The breaker's pedestal stands on a low welded stool, and the stool's upright walls need bracing to the steel deck. The walls are 12 mm thick and 175 mm high. Take the wall's outer face and the deck as datum. A top plate overhangs the wall by at least 80 mm, with its underside at 175 mm. M24 bolts hang from it, with heads 36 mm across flats and 15 mm high. The nearest bolt axis is 43 mm out from the wall and 34 mm to one side of the brace's middle plane, and a socket must get onto it from below. Raking pushes across the top of a wall with up to 8 kN, shared by two braces. The deck is clear for 200 mm. It is outdoors, in wet grit. We need 320 a year.

Each brace takes 4 kN at 175 mm, a moment of 0.7 kN m. A flat plate standing square to the wall does that, cut from 12 mm S355 like the wall itself, so the welds join equal thicknesses.

The foot is 170 mm long. At its root the bending stress is 0.7 kN m / (12 x 170² / 6 mm³) = 12 MPa, so stiffness rules here, not strength. The plate runs the full 175 mm up the wall, is 30 mm wide at the top, and slopes down to a blunt 12 mm nose. The nose gives the weld an edge to turn round; a sharp point would burn away.

At 12 mm thick, the plate's face stays 34 - 6 = 28 mm from the nearest bolt's axis. A socket up to about 55 mm across therefore goes on from below.

CAD program (build123d, mm):

```python
"""Stool gusset, drawn lying flat: x runs out from the wall's outer face, y up from the deck, and z through the thickness, with the middle plane at z = 6."""

import math
from functools import cache
from build123d import *

STOOL_H, STOOL_T, STOOL_WALL_T = 195, 20, 12
STOOL_GUSSET = 170
Z = Vector(0, 0, 1)


def facing(at, z, x=None):
    """A place whose z axis points along z."""
    return Plane(origin=at, z_dir=z, x_dir=x).location


def drills(holes):
    """The room that the drills and taps leave."""
    rooms = []
    for h in holes:
        r, deep = h.get("ream", h["d"]) / 2, h["depth"]
        mouth = [(h["tap"] / 2, 0), (h["tap"] / 2, h["tap_depth"]), (r, h["tap_depth"])] if "tap" in h else [(r, 0)]
        top, end = [(0, 0)], deep + r / math.tan(math.radians(59))
        if "spot" in h:
            face, sunk = h["spot"]
            top, end = [(0, -sunk), (face / 2, -sunk), (face / 2, 0)], deep
        with BuildPart() as room:
            with BuildSketch(Plane.XZ):
                Polygon(*top, *mouth, (r, deep), (0, end), align=None)
            revolve(axis=Axis.Z)
        rooms.append(room.part.moved(facing(h["at"], h["along"])))
    return rooms


def flanks(outline):
    """The straight lines between an outline's rounds."""
    lines = []
    for (x0, y0, r0), (x1, y1, r1) in zip(outline, outline[1:] + outline[:1]):
        a, b = Vector(x0, y0), Vector(x1, y1)
        way, lean = (b - a).normalized(), (r0 - r1) / (b - a).length
        out = way * lean + Vector(way.Y, -way.X) * math.sqrt(1 - lean * lean)
        lines.append((a + out * r0, b + out * r1))
    return lines


def blank(outline, bores=(), slots=(), windows=()):
    """A flat shape with bores (x, y, d), slots (x, y, length, width, angle) and windows (x, y, wide, high, radius)."""
    lines = flanks(outline)
    with BuildSketch() as shape:
        with BuildLine():
            for (a, b), (c, _) in zip(lines, lines[1:] + lines[:1]):
                Line(a, b)
                if (c - b).length > 1e-6:
                    TangentArc(b, c, tangent=b - a)
        make_face()
        for x, y, d in bores:
            with Locations((x, y)):
                Circle(d / 2, mode=Mode.SUBTRACT)
        for x, y, length, width, angle in slots:
            with Locations((x, y)):
                SlotOverall(length, width, rotation=angle, mode=Mode.SUBTRACT)
        for x, y, wide, high, radius in windows:
            with Locations((x, y)):
                RectangleRounded(wide, high, radius, mode=Mode.SUBTRACT)
    return shape.sketch


def plate(thickness, outline, bores=(), slots=(), windows=(), holes=(), fits=()):
    """`fits` are bores (x, y, d) that take a bush or a pin, with a lead-in on each side."""
    shape = blank(outline, bores, slots, windows)
    drilled = drills(holes) + [turned(bored([(d, thickness)])).moved(Pos(x, y)) for x, y, d in fits]
    with BuildPart() as piece:
        extrude(shape, amount=thickness, dir=Z)
        if drilled:
            add(drilled, mode=Mode.SUBTRACT)
    return piece.part


def steps(runs, ends=(1, 1), inside=False, start=0):
    """A line of (diameter, z) from runs of (diameter, length), with a chamfer at each end."""
    line, z = [], start
    for d, length in runs:
        line += [(d, z), (d, z + length)]
        z += length
    flare = 2 if inside else -2
    if ends[0]:
        line[:1] = [(line[0][0] + flare * ends[0], start), (line[0][0], start + ends[0])]
    if ends[1]:
        line[-1:] = [(line[-1][0], z - ends[1]), (line[-1][0] + flare * ends[1], z)]
    return line


def bored(runs, ends=(1, 1), start=0):
    return steps(runs, ends, True, start)


def turned(outside, inside=None, holes=()):
    """A round piece along z from its outer and inner line."""
    inside, drilled = inside or [(0, outside[0][1]), (0, outside[-1][1])], drills(holes)
    with BuildPart() as piece:
        with BuildSketch(Plane.XZ):
            Polygon(*((d / 2, z) for d, z in outside + inside[::-1]), align=None)
        revolve(axis=Axis.Z)
        if drilled:
            add(drilled, mode=Mode.SUBTRACT)
    return piece.part


STOOL_WALL_H = STOOL_H - STOOL_T


@cache
def make_stool_gusset():
    return plate(STOOL_WALL_T, [(0, 0, 0), (STOOL_GUSSET, 0, 0), (STOOL_GUSSET, 12, 0), (30, STOOL_WALL_H, 0), (0, STOOL_WALL_H, 0)])


result = make_stool_gusset()
```
